- A reference mirror, 7 mm across and 2 mm thick, is glued to this part, which tilts to aim it.
- Datum: the axis of an M3 screw that pulls the part towards a fixed Invar wall 1 mm behind it; u sideways, v up.
- Three fine screws, 3 mm across, push against its back at (-6, 11), (-6, -11) and (13, 0).
- The mirror's centre is at (0, 10) in one interferometer and at (0, -10) in another. The same part should serve both.
- A measuring beam 5 mm wide passes at u = -14 and must stay free.
- The mount's surface lies at v = -16, or at v = 16 in the other unit. The wall's foot starts at u = 23.
- The mirror must not wander along its beam when the room warms.
- 20 a year, used indoors at 19 to 21 °C.

Three screw points and one pull define a plane, so the part can be a plain flat plate. It measures 28 x 30 mm and reaches at least 4 mm past the axis of every fine screw. Towards the measuring beam it stops at u = -10, which leaves 1.5 mm to the beam's edge.

The M3 thread is off centre in the plate, but almost in the middle of the three points. The far screw takes 6/19, about 32 % of the pull, and the other two 34 % each, so none can lift off first.

The outline is symmetrical above and below the thread. The mirror can be glued 10 mm to either side, and one part serves both units.

At 3 mm thick the thread has six turns. Invar of that thickness grows about 0.004 µm/K along the beam, where aluminium would grow 0.07. The plate is laser-cut from sheet, tapped in a jig and tumbled, with no milling at all.

The part in build123d (millimetres):

```python
"""Mirror plate. The M3 thread, the brief's datum, is at x = 7: x = u + 7 and y = v.
The fine screws push at z = 0; the mirror is glued to the face at z = 3."""

from build123d import *

DOWN = (Align.CENTER, Align.CENTER, Align.MAX)
DRAW_SCREW = (7, 0)
MIRROR_PLATE = (28, 30, 3)
MIRROR_PLATE_Y = 11


def spots(places, points):
    return [place * Pos(*p) for place in places for p in points]


def mouths(plane, points):
    plane = plane if isinstance(plane, Plane) else Plane.XY.offset(plane)
    return Locations(*spots([plane.location], points))


def drilled(plane, points, d, depth):
    with mouths(plane, points):
        Cylinder(d / 2, depth, align=DOWN, mode=Mode.SUBTRACT)


with BuildPart() as p:
    with BuildSketch(), Locations((MIRROR_PLATE_Y, 0)):
        RectangleRounded(*MIRROR_PLATE[:2], 1)
    extrude(amount=MIRROR_PLATE[2])
    drilled(MIRROR_PLATE[2], [DRAW_SCREW], 3, MIRROR_PLATE[2])

result = p.part
```
